A robotic mower needs a palm-operated stop control in its top deck; 3,000 a year. Measured from the floor of its well, the deck surface is 12 mm up. The well is 39 mm front to back, 133 mm wide in front and 125 mm behind, with corner radii of about 4.5 and 14.5 mm. On its middle line, 40 mm each side of centre, stand guides 8.7 mm across and 8 mm high with 6 mm bores through the 2.5 mm floor; return springs of 10.4 mm outside and 20 mm free length (0.58 N/mm) stand round them. Sensors under the floor, 54 mm each side of centre, must see a 6 x 3 mm magnet drop from 4.5 to 0.5 mm above the floor; their screw bosses, 6 mm across and 7.5 mm high, stand 10 mm further forward. A press on either end must work, outdoors, with gloves.

People will hit this hard, so it is a tough PC-ABS moulding, coloured red right through. It is a hollow cap with walls of about 2 mm and a 2.5 mm roof. At rest it stands 4 mm proud of the deck; pressed, its rim lands on the well's floor just as the top comes flush, so a blow goes into the deck and not into the sensors.

Two posts run in the guides. They taper from 5.6 to 5.3 mm for the mould, which leaves at least 0.4 mm in the 6 mm bores, so the bar can tilt when one end is pressed. The posts end level with the floor's underside, and a deep pilot hole in each takes a screw and washer as the upper stop. A magnet pocket at each end lets either end trip its own sensor. Under the roof the springs are 13.5 mm long and push with 3.8 N each.

The part in build123d (millimetres):

```python
"""Stop bar, at rest, in the mower's coordinates: x forward, y to the left, z up. The well's floor is z = 251, and its middle is x = -137, y = 0."""

import math
from build123d import *

DRAFT = math.tan(math.radians(1))
LEAST_DRAFT = math.tan(math.radians(0.6))
SIDES = (1, -1)  # left, right
PILOT = {2.9: 2.3, 3.5: 2.8, 4.2: 3.3}  # cored holes for thread-forming screws
DECK_WALL = 2.5
STOP, STOP_X, STOP_POST_Y, STOP_SWITCH_Y = ((-118, 66, 4), (-156, 62, 14)), -137, 40, 54
STOP_FLOOR = 251
STOP_TOP = 267
STOP_TRAVEL = 4
CUT_AWAY = Mode.SUBTRACT
ON_BASE = (Align.CENTER, Align.CENTER, Align.MIN)


def both_sides(points):
    """Each (x, y, ...) on the left and on the right."""
    return [(x, side * y, *rest) for x, y, *rest in points for side in SIDES]


def whole(half):
    """The outline of which this is the left half, from front to back."""
    return [*half, *((x, -y, r) for x, y, r in reversed(half) if y)]


def outline(corners, inset=0, z=0, plane=Plane.XY):
    """A face through corners (x, y, radius), anticlockwise, moved in by inset."""
    points, bends = [Vector(x, y, z) for x, y, _ in corners], []
    for k, point in enumerate(points):
        back, on = (points[k - 1] - point).normalized(), (points[(k + 1) % len(points)] - point).normalized()
        half, middle, way = math.acos(back.dot(on)) / 2, (back + on).normalized(), math.copysign(1, on.cross(back).Z)
        tip = point + middle * (way * inset / math.sin(half))
        r = corners[k][2] and max(corners[k][2] - way * inset, 0.5)
        bends.append((tip + back * (r / math.tan(half)), tip + middle * (r / math.sin(half) - r), tip + on * (r / math.tan(half)), r))
    edges = []
    for k, (start, middle, end, r) in enumerate(bends):
        if r:
            edges.append(Edge.make_three_point_arc(start, middle, end))
        if (bends[(k + 1) % len(bends)][0] - end).length > 1e-4:
            edges.append(Edge.make_line(end, bends[(k + 1) % len(bends)][0]))
    return plane * Face(Wire(edges))


def sections(corners, *levels, plane=Plane.XY):
    """The outline at each (height, inset), to be lofted."""
    return [outline(corners, inset, z, plane) for z, inset in levels]


def peg(d, z0, z1, mode=Mode.ADD, draft=DRAFT):
    """A boss or a cored hole, d across at z1 and wider toward z0."""
    wide = d / 2 + draft * abs(z1 - z0)
    radii = (wide, d / 2) if z1 > z0 else (d / 2, wide)
    with Locations((0, 0, min(z0, z1))):
        Cone(*radii, abs(z1 - z0), align=ON_BASE, mode=mode)


def rod(d, z0, z1, mode=Mode.ADD):
    """A plain round, or with CUT_AWAY a plain hole, between two heights."""
    with Locations((0, 0, min(z0, z1))):
        Cylinder(d / 2, abs(z1 - z0), align=ON_BASE, mode=mode)


def pilot_hole(size, mouth, floor):
    """A deep cored hole for a thread-forming screw, to size over its first turns."""
    peg(PILOT[size] + 2 * LEAST_DRAFT * (4 - abs(floor - mouth)), mouth, floor, CUT_AWAY, LEAST_DRAFT)


foot, roof = STOP_FLOOR + STOP_TRAVEL, STOP_TOP - 2.5
with BuildPart() as bar:
    loft(sections(whole(STOP), (foot, 0), (STOP_TOP - 2, 0.3), (STOP_TOP, 2.5)), ruled=True)
    loft(sections(whole(STOP), (foot - 1, 2), (roof - 1, 2.3), (roof, 3.4)), ruled=True, mode=CUT_AWAY)
    with Locations(*both_sides([(STOP_X, STOP_POST_Y)])):
        peg(5.3, roof, STOP_FLOOR - DECK_WALL, draft=LEAST_DRAFT)
        pilot_hole(2.9, STOP_FLOOR - DECK_WALL, roof - 1)
    with Locations(*both_sides([(STOP_X, STOP_SWITCH_Y)])):  # a magnet at each end, so that a press on either trips it
        peg(9.5, roof, foot + 0.5)
        peg(4.5, foot + 0.5, roof, CUT_AWAY)
        rod(6.2, foot + 0.5, foot + 3.5, CUT_AWAY)

result = bar.part
```
